- Four of these carry a steel backing plate that takes the thrust of a 4.7 kN press.
- They stand on two parallel sills of box tube, 50.8 mm wide with 3 mm walls, whose centrelines are 361.7 mm apart.
- The plate's underside is 82.4 mm above the sills. The plate is 424.5 mm across the sills and 260 mm along them, centred under the press.
- Two bolts between the sills must stay reachable from above. They lie 95 mm in front of the press axis, measured along the sills, and 95 mm to either side of it.
- Moulds may sit off centre, so allow half the thrust, 2.35 kN, on one post. It is pure compression, repeated up to ten times a minute.
- Indoors, hidden behind a guard.
- 240 a year.

Pure compression over 82 mm calls for a short stub, and box tube gives one with a single saw cut at each end. I take 50.8 x 76.2 x 3 mm in mild steel, welded to sill and plate and then painted.

The 50.8 mm side lies across the sill. The post's side walls then stand directly over the sill's side walls, and the thrust passes from wall to wall without bending the sill's top. The 76.2 mm side lies along the sill and spreads the support under the plate.

The section is about 710 mm², so 2.35 kN gives 3.3 MPa. Fatigue and buckling are no concern at that level. With the posts 170 mm apart along each sill, the plate overhangs them by 6 to 7 mm at its outer edges, which leaves a ledge for the weld.

The model, in CadQuery:

```python
"""Backing post."""

import cadquery as cq

SKIN = 1.21
T10 = 9.53
T13 = 12.7
CAB_TOP = 650
TABLE_Z = 850
DISC_Z = TABLE_Z - T10
BEAM_W = 50.8
BEAM_H = 76.2
BEAM_WALL = 3
SILL_TOP = CAB_TOP + T10 + BEAM_H
FACING_T = 8
FACING_GAP = 0.4
BACKING_Z = DISC_Z - FACING_GAP - FACING_T - SKIN - T13
w = BEAM_W
h = BEAM_H
wall = BEAM_WALL
length = BACKING_Z - SILL_TOP

bore = (
    cq.Workplane("XY")
    .box(w - 2 * wall, h - 2 * wall, length)
    .edges("|Z")
    .fillet(0.5 * wall)
)

result = (
    cq.Workplane("XY")
    .box(w, h, length)
    .edges("|Z")
    .fillet(1.5 * wall)
    .cut(bore)
)
```
